- Closes the wearer's side of a powered thigh and carries the inner pivots of hip and knee.
- Datum: hip axis; first number to the rear, second upward, in mm.
- Pivot hubs at (0, 0) and (0, −470): spigot 15.94 mm, six M4 on a 37 mm circle, two of them level with the axis.
- Spacers to the opposite plate, M5: −52 / −90, −132, −346, −388 and 51 / −92, −205, −315.
- Electronics box, M4: −51.5 / −216, −322.
- Thigh cuff, M5: −22 / −315, −345. Its screws come from the wearer's side after the thigh is closed, and must find threads here. A motor turns 7 mm behind this face.
- Loads: 110 N m at 330 mm, so 333 N fore and aft at the cuff, acting at the limb's middle, 77 mm off this plate; a share of 1,260 N along the thigh.
- 20 a year, for left and right legs.

All the neighbours meet its flat faces, so this is a laser-cut plate. It is 3 mm 7075, 114 mm wide, with full round ends about both joints so that no corner sweeps out as the limbs bend.

The load along the thigh is not what sets the thickness. At the hip axis the section is (114 − 16 − 9) × 3 = 267 mm², and even the whole 1,260 N would load it to only 5 MPa.

The cuff asks far more. Its 333 N at 77 mm make 26 N m, which bend the plate across its thickness. Over the 114 mm length of the cuff's bracket the section modulus is 114 × 3² / 6 = 171 mm³, so the stress is about 150 MPa, roughly a third of the yield of 7075-T6. A 2 mm plate would see 340 MPa.

The two pivot holes are finished to 16 mm in a jig after cutting, because they set the distance between hip and knee bearings. The screw holes have normal clearance.

Nobody can reach behind the cuff's screws once the thigh is shut. Two 6.4 mm holes therefore take pressed-in M5 nuts, of the hardened stainless grade, since ordinary ones are too soft to clinch in 7075. These stand 2 mm inside the plate, which leaves 5 mm to the motor for screw ends.

No hole is countersunk, so the same blank serves either leg; only the side from which the nuts are pressed changes.

CAD program (CadQuery, mm):

```python
"""Inner plate."""

from math import cos, radians, sin
import cadquery as cq

THIGH = 470  # the plates are in one piece, so this length is fixed
PLATE_T, PLATE_R = 3, 57
SPACER_T = 10
SPACER_PITCH = 42
SPACER_Z = (-111, -367)
REAR_BOSS_Z = (-92, -205, -315)
REAR_BOSS = 12
FRONT_SCREWS = [(SPACER_T / 2 - PLATE_R, z + k * SPACER_PITCH / 2) for z in SPACER_Z for k in (1, -1)]
REAR_SCREWS = [(PLATE_R - REAR_BOSS / 2, z) for z in REAR_BOSS_Z]
SPACER_SCREWS = FRONT_SCREWS + REAR_SCREWS
HUB_PILOT = 16
HUB_PCD = 37
HUB_SCREWS = 6
BOX_Z = -269
LUG_H = 10
LUG_Y = 53
CUFF_PITCH = 30
CUFF_AT = {"thigh": (-22, -330), "shin": (-9, -176)}
CLEAR = {3: 3.4, 4: 4.5, 5: 5.5, 6: 6.6}


def polar(r, angle, centre=(0, 0)):
    return centre[0] + r * cos(radians(angle)), centre[1] + r * sin(radians(angle))


def circle_of(pcd, count, turn=0, centre=(0, 0)):
    """A bolt circle that straddles its Y axis."""
    return [polar(pcd / 2, 90 + turn + (k + 0.5) * 360 / count, centre) for k in range(count)]


CENTRE = [(0, 0)]


def at_both(points):
    """Points of a drive, at hip and knee of a thigh plate."""
    return [*points, *[(x, -THIGH - y) for x, y in points]]


def thigh_plate():
    return (
        cq.Workplane("XY")
        .pushPoints([(0, -THIGH / 2)])
        .slot2D(THIGH + 2 * PLATE_R, 2 * PLATE_R, 90)
        .extrude(PLATE_T)
        .pushPoints(SPACER_SCREWS)
        .circle(CLEAR[5] / 2)
        .cutBlind(PLATE_T)
    )


def box_screws():
    return [(LUG_H / 2 + 0.5 - PLATE_R, BOX_Z + k * LUG_Y) for k in (1, -1)]


def cuff_screws(limb):
    y, z = CUFF_AT[limb]
    return [(y, z + k * CUFF_PITCH / 2) for k in (1, -1)]


result = (
    thigh_plate()
    .pushPoints(at_both(CENTRE))
    .circle(HUB_PILOT / 2)
    .cutBlind(PLATE_T)
    .pushPoints(at_both(circle_of(HUB_PCD, HUB_SCREWS)) + box_screws())
    .circle(CLEAR[4] / 2)
    .cutBlind(PLATE_T)
    .pushPoints(cuff_screws("thigh"))
    .circle(6.4 / 2)  # for M5 clinch nuts
    .cutBlind(PLATE_T)
)
```
